Upper half of the pod at a drone arm's tip. Datum: motor axis crossing arm axis; x outward, z up.

- Arm: 35 mm tube ending at x = 33.5.
- Lower half: 1 mm seam at z = 0, M4 screws at x = −70 and 27, y = ±25.
- Motor: 52 mm foot on z = 41, 27.8 mm hub projecting below, four M4 on a 42 mm circle, at 45° to x. Its 88 mm bell turns above z = 51.
- Controller: 53 mm wide, but 38 mm inward of x = −64.5; x = −71 to 21.5, back at z = 36.5, M3 screws at (−67, 0) and (−26, ±21.5). It sheds heat at x = −60 to −36, y = ±16, through 0.5 mm pads. Its supply plug is pushed in from below at x = 15.
- Phase plug: rises through a 21 × 7 mm port at x = −48.
- Lamp: 28 mm, facing outward.

Thrust 145 N, torque 5 N m; rinsed daily; 1,200 a year.

The part has to be a bracket, a housing and a heat sink at once. At 1,200 a year a die casting does all three, so I use A380, powder coated with threads and seats masked.

It is a box 116 × 62 mm, open below, with 2 mm walls, a 2.5 mm roof and 2° of draft. Everything inside can then be pulled downward. The tube is saddled only at the inner end wall and on a rib at x = 27, which leaves the space between free for the controller.

Two pedestals, 9 mm wide, come down from the roof to the pads over the hot copper. On the roof, seven fins 7 mm high carry the heat off. They stop at x = −53, short of the plug's port, and lie outside the bell's 44 mm radius, in open air.

Three short posts take the controller's screws, and a ledge backs the board near its outer end. The clamp threads are 10 mm deep, since cast aluminium strips easily.

CAD program (FreeCAD, mm):

```python
"""Motor mount."""

import math

import FreeCAD as App
import Part
from FreeCAD import Vector

BOTH = (1, -1)
X, Z = Vector(1, 0, 0), Vector(0, 0, 1)


def sin(degrees):
    return math.sin(math.radians(degrees))


def cos(degrees):
    return math.cos(math.radians(degrees))


def polar(radius, degrees):
    return radius * cos(degrees), radius * sin(degrees)


def paired(points):
    """Each point and its mirror image across the centre line."""
    return [(x, side * y) for x, y in points for side in (BOTH if y else (1,))]


def mirrored(half):
    """A closed outline from its left half."""
    return [*half, *((x, -y) for x, y in reversed(half))]


CLEAR = {3: 3.4, 4: 4.5, 5: 5.5, 6: 6.6}  # clearance holes by thread
PITCH = {3: 0.5, 4: 0.7, 5: 0.8, 6: 1, 8: 1.25}
TUBE_D = 35
TUBE_END = 33.5
MOUNT_X, MOUNT_HALF, MOUNT_TOP, MOUNT_WALL, MOUNT_R, MOUNT_DRAFT = (-76, 40), 31, 41, 2, 8, 2
CLAMP_GAP = 1
FIN_X, FIN_H, FIN_T, FIN_PITCH, FINS = (-72, -53), 7, 2.4, 7, 7
LENS_D = 28
CLAMP_X = (-70, 27)
CLAMP_Y = 25
MOUNT_ROOF = 2.5
CEILING = MOUNT_TOP - MOUNT_ROOF
CLAMP_SCREWS = paired([(x, CLAMP_Y) for x in CLAMP_X])  # tightened crosswise to 0.6 N m, with thread locker
ESC_PLAN, ESC_Z, ESC_HOLES = [(-71, 19), (-64.5, 19), (-64.5, 26.5), (21.5, 26.5)], CEILING - 2, paired([(-67, 0), (-26, 21.5)])
PEDESTAL_X, PEDESTAL_Y, PEDESTAL_W, GAP_PAD_T, ESC_THREAD = (-60, -36), 16, 9, 0.5, 5.5
ESC_LEDGE_X = ESC_PLAN[-1][0] - 1.5  # from here on the board lies against a ledge of the mount, on bare laminate
PHASE_X = -48
PHASE_PORT = (21, 7)
MOTOR_SCREWS = [polar(21, a) for a in (45, 135, 225, 315)]


def outline(points, radius, grow=0, z=0):
    """A convex polygon with rounded corners, grown or shrunk all round."""
    area = sum(a[0] * b[1] - a[1] * b[0] for a, b in zip(points, [*points[1:], points[0]]))
    corners = [Vector(x, y, z) for x, y in (points if area > 0 else points[::-1])]
    r = radius + grow
    arcs = []
    for i, corner in enumerate(corners):
        n1 = (corner - corners[i - 1]).cross(Z).normalize()
        n2 = (corners[(i + 1) % len(corners)] - corner).cross(Z).normalize()
        centre = corner - (n1 + n2) * (radius / (1 + n1.dot(n2)))
        arcs.append((centre + n1 * r, centre + (n1 + n2).normalize() * r, centre + n2 * r))
    edges = []
    for i, arc in enumerate(arcs):
        edges.append(Part.Arc(*arc).toShape())
        edges.append(Part.LineSegment(arc[2], arcs[(i + 1) % len(arcs)][0]).toShape())
    return Part.Wire(edges)


def drafted(points, radius, z, height, taper, grow=0):
    """A rounded polygon raised from z, narrowing upwards by the taper angle."""
    top_grow = grow - height * math.tan(math.radians(taper))
    return Part.makeLoft([outline(points, radius, grow, z), outline(points, radius, top_grow, z + height)], True, True)


def round_top(shape, z, radius):
    return shape.makeFillet(radius, [e for e in shape.Edges if e.CenterOfMass.z > z - 0.01])


def oblong(xs, half):
    return mirrored([(x, half) for x in xs])


def mount_threads():
    return [((*at, CLAMP_GAP / 2), 4, 10) for at in CLAMP_SCREWS] + [((*at, ESC_Z), 3, ESC_THREAD) for at in ESC_HOLES]


def mount_casting():
    """A finned box, open below, that saddles the tube on its end wall and a rib, and houses and cools the motor's controller."""
    room = drafted(oblong(MOUNT_X, MOUNT_HALF), MOUNT_R, 0, CEILING, MOUNT_DRAFT, -MOUNT_WALL)
    room = round_top(room, CEILING, 1.5)
    kept = []
    for x, y in CLAMP_SCREWS:
        boss = drafted(oblong((-4 if x > 0 else -14, 4), 9), 3.9, 0, MOUNT_TOP, -1.2)
        kept.append(boss.translated(Vector(x, y * 1.2, 0)))
    x = CLAMP_X[1]
    section = [(x - 1, 0), (x + 1, 0), (x + 2, MOUNT_TOP), (x - 2, MOUNT_TOP), (x - 1, 0)]
    rib = Part.Face(Part.makePolygon([Vector(px, -CLAMP_Y, pz) for px, pz in section]))
    kept.append(rib.extrude(Vector(0, 2 * CLAMP_Y, 0)))
    for xs, y, half, z in [*((PEDESTAL_X, side * PEDESTAL_Y, PEDESTAL_W / 2, ESC_Z + GAP_PAD_T) for side in BOTH), ((ESC_LEDGE_X, x), 0, 8, ESC_Z)]:  # the last backs the board as its supply plug is pushed in from below
        pad = drafted(oblong(xs, half), 1, z, MOUNT_TOP - z, -MOUNT_DRAFT)
        kept.append(pad.translated(Vector(0, y, 0)))
    for at in ESC_HOLES:
        kept.append(Part.makeCone(3, 3.2, 4, Vector(*at, ESC_Z)))
    for shape in kept:
        room = room.cut(shape)
    room = room.removeSplitter()

    mount = drafted(oblong(MOUNT_X, MOUNT_HALF), MOUNT_R, CLAMP_GAP / 2, MOUNT_TOP - CLAMP_GAP / 2, MOUNT_DRAFT)
    # the walls rise from the clamp gap by the full extrusion height
    mount = round_top(mount, MOUNT_TOP, 3)
    added = []
    for k in range(FINS):
        fin = drafted(oblong(FIN_X, FIN_T / 2), 1, MOUNT_TOP - 1, FIN_H + 1, MOUNT_DRAFT)
        added.append(fin.translated(Vector(0, (k - FINS // 2) * FIN_PITCH, 0)))
    for at in ESC_HOLES:
        added.append(Part.makeCone(3.5, 3.2, 6, Vector(*at, MOUNT_TOP - 1)))
    mount = mount.multiFuse(added).removeSplitter()
    mount = mount.cut(room)
    mount = mount.cut(Part.makeCylinder(TUBE_D / 2, TUBE_END - MOUNT_X[0], Vector(MOUNT_X[0], 0, 0), X))
    mount = mount.cut(Part.makeCylinder((LENS_D + 0.3) / 2, 10, Vector(TUBE_END, 0, 0), X))
    port = drafted(plug_plan(*PHASE_PORT), 1, CEILING, MOUNT_ROOF, -MOUNT_DRAFT)
    mount = mount.cut(port.translated(Vector(PHASE_X, 0, 0)))
    for places, d in (([(0, 0)], 28), (MOTOR_SCREWS, CLEAR[4])):
        for at in places:
            mount = mount.cut(Part.makeCone(d / 2, d / 2 + 0.15, MOUNT_ROOF, Vector(*at, CEILING)))
    return mount.removeSplitter()


def blind_thread(at, d, depth, pitch):
    """A tapped hole, and the drilled hole that runs three pitches deeper."""
    tapped = Part.makeCylinder(d / 2, depth, Vector(*at))
    drilled = Part.makeCylinder((d - pitch) / 2, depth + 3 * pitch, Vector(*at))
    return tapped.fuse(drilled)


def plug_plan(wide, high):
    """The corners of a plug's section, keyed by two cut corners."""
    x, y, cut = high / 2, wide / 2, high / 4
    return [(-x, -y), (x, -y), (x, y - cut), (x - cut, y), (cut - x, y), (-x, y - cut)]


mount = mount_casting()
for at, d, depth in mount_threads():
    mount = mount.cut(blind_thread(at, d, depth, PITCH[d]))

result = mount.removeSplitter()
Part.show(result)
```
